- Job: pass the movement of a release lever at one end of a paper cutter's head to a latch at the other.
- Datum: centre of the latch's pin.
- Second pin: 400.9 mm right, 10.5 mm down. Both pins have a 6 mm shoulder, 3.6 mm long, under a 9 mm head.
- Motion: both pins swing together, 10.3 mm to the right, rising at most 0.4 mm and dropping 0.7 mm.
- Clamp and paper: fill everything from 2.7 mm below the datum downward, between 24 and 337 mm right.
- Posts of 18 mm diameter: at 167.7 mm right, 10.8 mm up; and at 36.7 and 254.7 mm right, 57.8 mm up.
- Load: 120 N pull at most, from a thumb on the release lever; a light spring pushes it back.
- Indoors, in paper dust.
- Needed: 3,000 a year.

A straight bar between the pins would run through the clamp, so the link arches over it. Its long stretch lies 30.8 mm above the latch pin, between the middle post and the two upper ones. At 12 mm wide it keeps at least 4 mm from the middle post throughout its movement.

The arch puts the pull up to 41 mm off the line between the pins. In a 12 x 3 mm section that gives 120 x 41/72 = 68 MPa, so mild steel S235 is enough. The 3 mm thickness leaves 0.6 mm of play under the pin heads.

The outline is laser-cut with rounded ends and corners, then zinc-plated. Both 6.2 mm eyes are drilled in one jig, because their spacing sets how the latch and release lever line up.

The model, in FreeCAD:

```python
"""Lock link. Arches over the throat and the middle post.

Seen from the front, x to the right and y up. The origin isn't the brief's datum: the latch pin's centre lies at (-170.7, 49.2).
"""

from math import cos, radians, sin, tan
import FreeCAD as App
import Part
from FreeCAD import Vector


def polar(r, angle):
    return Vector(r * cos(radians(angle)), r * sin(radians(angle)), 0)


def corner_arc(before, corner, after, r):
    u = (before - corner).normalize()
    v = (after - corner).normalize()
    half = u.getAngle(v) / 2
    reach = r / tan(half)
    middle = corner + (u + v).normalize() * (r / sin(half) - r)
    return Part.Arc(corner + u * reach, middle, corner + v * reach).toShape()


PIVOT = Vector(-225, 73, 0)
ARM = 50
ARM_UP = -2
LUG_D = 20
LOCK = Vector(234, 19, 0)
PAWL_R = 30
PAWL_LEAN = 101
PAWL_GAP = 2.5
PAWL = PIVOT + polar(ARM, ARM_UP) - polar(PAWL_R + PAWL_GAP + LUG_D / 2, PAWL_LEAN)
LINK_AT, LINK_W, LINK_T, LINK_Z, LINK_LEAN = polar(20, PAWL_LEAN), 12, 3, 80, 11
LINK_PIN = (6, LINK_T + 0.6, 4, 9)


a, b = PAWL + LINK_AT, LOCK + LINK_AT
left = Vector(a.x + LINK_LEAN, LINK_Z, 0)
right = Vector(b.x - LINK_LEAN, LINK_Z, 0)
arc_l = corner_arc(a, left, right, LINK_W)
arc_r = corner_arc(left, right, b, LINK_W)
path = Part.Wire([
    Part.LineSegment(a, arc_l.Vertexes[0].Point).toShape(),
    arc_l,
    Part.LineSegment(arc_l.Vertexes[-1].Point, arc_r.Vertexes[0].Point).toShape(),
    arc_r,
    Part.LineSegment(arc_r.Vertexes[-1].Point, b).toShape(),
])

outline = path.makeOffset2D(LINK_W / 2)
link = Part.Face(outline.Wires[0]).extrude(Vector(0, 0, LINK_T))
holes = [Part.makeCylinder((LINK_PIN[0] + 0.2) / 2, LINK_T, p) for p in (a, b)]

result = link.cut(holes)
Part.show(result)
```
